Design the block on the wall plate's face in which a swing-arm lamp turns. Heights are from the plate's centre.

The arm's foot ends 30.5 mm above. From it a steel spindle, 11.95 mm in diameter, reaches 32.9 mm down and stands on a nylon washer 1.6 mm thick. An M6 × 10 dog-point screw holds the spindle in: axis 3.5 mm above centre, from the plate's side, tip 4.3 mm from the spindle's axis, dog 1.7 mm deep in its slot. It must not be able to work its way out.

The plate offers an M10 × 1 hollow nipple 12 mm below centre, reaching 11 mm into you, and an M5 screw 20 mm above, reaching 7.2 mm. Three leads (4.1 mm bundle) pass from the nipple up into the spindle.

Loads: 4.9 N m of bending, 10 N m on the end stops. In full view, bright. 3,000 a year.

Brass C360 runs well against steel and machines fast, so the block is milled from flat bar of its own 17.46 mm width, rounded in front and flat behind.

The bore is 12 mm and 34 mm deep, which fits spindle, washer and a 0.5 mm gap under the arm. Over about 32 mm of bearing, 4.9 N m becomes some 150 N at each end; a hard push on the stop adds about 2 kN from the dog, near the lower end. It is reamed last, after the cross holes, so no burr stays in it.

The axis stands 15.5 mm from the plate. The retaining screw's outer end then lies 1.2 mm under the back face; its dog is 1.7 mm deep in the slot, so the plate keeps it in. The same distance gives the M5 hole 9.5 mm before it meets the bore.

Below the bore, a 7 mm chamber leads the wires to the M10 port. Two fixings 32 mm apart stop the block turning on the plate. The outside is polished and plated, the bore masked.

The model, in OpenSCAD:

```openscad
// Pivot block.

$fn = 96;

THREAD = 10;
TAP_DRILL = 9;
CORD_WAY = 7;
EDGE = 0.3;
BLOCK_W = 17.462;
BLOCK_H = 60;
BLOCK_BACK = 15.5;
BORE = 12;
BORE_L = 34;
CHAMBER_L = 46;
FIX_AT = 20;
FIX_THREAD = 5;
PORT_AT = 12;
PORT_L = 15;
PORT_TAP_L = 12.5;
WALL_STOP = 6;
WALL_STOP_Z = 3.5;

top = BLOCK_H / 2;
eps = 0.01;

// The height of the 118 degree cone under a drilled hole.
function drill_point(d) = d / 2 / tan(59);

// A round cutter from the back of the block to its axis.
module cross_hole(d, z) {
    translate([0, 0, z])
        rotate([-90, 0, 0])
            cylinder(d = d, h = BLOCK_BACK + eps);
}

module block() {
    linear_extrude(BLOCK_H, center = true) {
        circle(d = BLOCK_W);
        translate([-BLOCK_W / 2, 0])
            square([BLOCK_W, BLOCK_BACK]);
    }
}

// stepped bore with its chamfered rim and drill point
module chamber() {
    rotate_extrude()
        polygon([
            [0, top + eps],
            [BORE / 2 + EDGE, top + eps],
            [BORE / 2 + EDGE, top],
            [BORE / 2, top - EDGE],
            [BORE / 2, top - BORE_L],
            [CORD_WAY / 2, top - BORE_L],
            [CORD_WAY / 2, top - CHAMBER_L],
            [0, top - CHAMBER_L - drill_point(CORD_WAY)],
        ]);
}

// threaded port from the back
module port() {
    translate([0, 0, -PORT_AT])
        rotate([-90, 0, 0])
            rotate_extrude()
                polygon([
                    [0, BLOCK_BACK + eps],
                    [THREAD / 2, BLOCK_BACK + eps],
                    [THREAD / 2, BLOCK_BACK - PORT_TAP_L],
                    [TAP_DRILL / 2, BLOCK_BACK - PORT_TAP_L],
                    [TAP_DRILL / 2, BLOCK_BACK - PORT_L],
                    [0, BLOCK_BACK - PORT_L - drill_point(TAP_DRILL)],
                ]);
}

difference() {
    block();
    chamber();
    port();
    cross_hole(FIX_THREAD, FIX_AT);
    cross_hole(WALL_STOP, WALL_STOP_Z);
}
```
